- The last gear of a servo gearmotor; it turns the output shaft at a third of the countershaft's speed.
- Mating pinion: 17 teeth, normal module 1.5, helix 13° right-handed, 20° pressure angle, 24 mm wide, centres 52.34 mm apart.
- Shaft seat: 28.05 mm diameter, ground, with a key 8 x 7 x 18 sunk 4 mm.
- Along the shaft, the wheel sits between a 36 mm collar and a spacer, 22 mm apart.
- Load: 28 N m at 401 r/min in either direction, 140 N m in a jam.
- Runs in oil. Backlash matters, but the price does not allow ground flanks.
- 4,000 a year.

A third of the speed means 51 teeth, left-handed to match the pinion. At 140 N m the teeth carry 140 / 0.0393 = 3,570 N. Over the full 22 mm width that is roughly 325 MPa at the root, so the wheel is 16MnCr5, hobbed and then case-hardened. The pinion is 2 mm wider, which keeps the whole face in contact if the two sit slightly apart.

The key alone would be overloaded: 10 kN on 10 x 3 mm of flat flank is 333 MPa. The bore is therefore ground to 28.00 for 0.05 mm of press. At about 158 MPa of contact pressure and 0.12 friction it holds over 400 N m, and the key stands behind it.

The body is a plain disc, simple to turn and broach. Each tooth is thinned by 0.06 mm for running clearance.

The model, in CadQuery:

```python
"""Output wheel."""

from math import acos, atan, cos, degrees, pi, radians, sin, tan
import cadquery as cq

LEAD_IN = 0.5
PRESSURE_ANGLE, BACKLASH = 20, 0.06
MODULE_2 = 1.5
HELIX_2 = 13
WHEEL_2 = 51
WHEEL_2_W = 22
WHEEL_2_BORE = 28
WHEEL_2_KEY = (8, 7, 18, 4)


def polar(r, angle):
    return r * cos(radians(angle)), r * sin(radians(angle))


def pitch_radius(module, teeth, helix):
    return module * teeth / 2 / cos(radians(helix))


def tooth_outline(module, teeth, helix):
    """The transverse section of an involute gear, with a tooth on +X."""
    r = pitch_radius(module, teeth, helix)
    alpha = atan(tan(radians(PRESSURE_ANGLE)) / cos(radians(helix)))
    base, root, tip = r * cos(alpha), r - 1.25 * module, r + module
    form = max(base, root + 0.35 * module)

    def half(radius):
        roll = acos(base / radius)
        return degrees(pi / 2 / teeth - BACKLASH / 2 / r + tan(alpha) - alpha - tan(roll) + roll)

    flank = [(radius, half(radius)) for radius in (form + (tip - form) * (k / 5) ** 1.5 for k in range(6))]
    foot = min(flank[0][1] + degrees(0.25 * module / root), 170 / teeth)
    knee = (root + 0.12 * module, flank[0][1] + (foot - flank[0][1]) * 0.3)
    flank = [(root, foot), knee, *flank]
    sketch = cq.Workplane("XY").moveTo(*polar(root, -foot))
    for k in range(teeth):
        middle = k * 360 / teeth
        rising, falling = ([polar(radius, middle + side * angle) for radius, angle in flank] for side in (-1, 1))
        sketch = (
            sketch.spline(rising)
            .threePointArc(polar(tip, middle), falling[-1])
            .spline(falling[::-1])
            .threePointArc(polar(root, middle + 180 / teeth), polar(root, middle + 360 / teeth - foot))
        )
    return sketch.close()


def toothed_rim(module, teeth, helix, width):
    """Helical teeth from z = 0 to width, right-handed if helix is positive; a tooth stands on +X at half width."""
    twist = degrees(width * tan(radians(helix)) / pitch_radius(module, teeth, helix))
    return (
        tooth_outline(module, teeth, helix)
        .twistExtrude(width, twist)
        .rotate((0, 0, 0), (0, 0, 1), -twist / 2)
    )


def keyway_top(key, bore):
    return bore / 2 - key[3] + key[1] + 0.3


def keyway(key, bore, length):
    return cq.Workplane("XY").box(keyway_top(key, bore), key[0], length, centered=(False, True, False))


def hub_bore(d, length):
    return (
        cq.Workplane("XZ")
        .polyline([(0, -1), (d / 2 + LEAD_IN + 1, -1), (d / 2, LEAD_IN), (d / 2, length - LEAD_IN), (d / 2 + LEAD_IN + 1, length + 1), (0, length + 1)])
        .close()
        .revolve(360, (0, 0, 0), (0, 1, 0))
    )


wheel = (
    toothed_rim(MODULE_2, WHEEL_2, -HELIX_2, WHEEL_2_W)
    .cut(hub_bore(WHEEL_2_BORE, WHEEL_2_W))
    .cut(keyway(WHEEL_2_KEY, WHEEL_2_BORE, WHEEL_2_W))
)

result = wheel
```
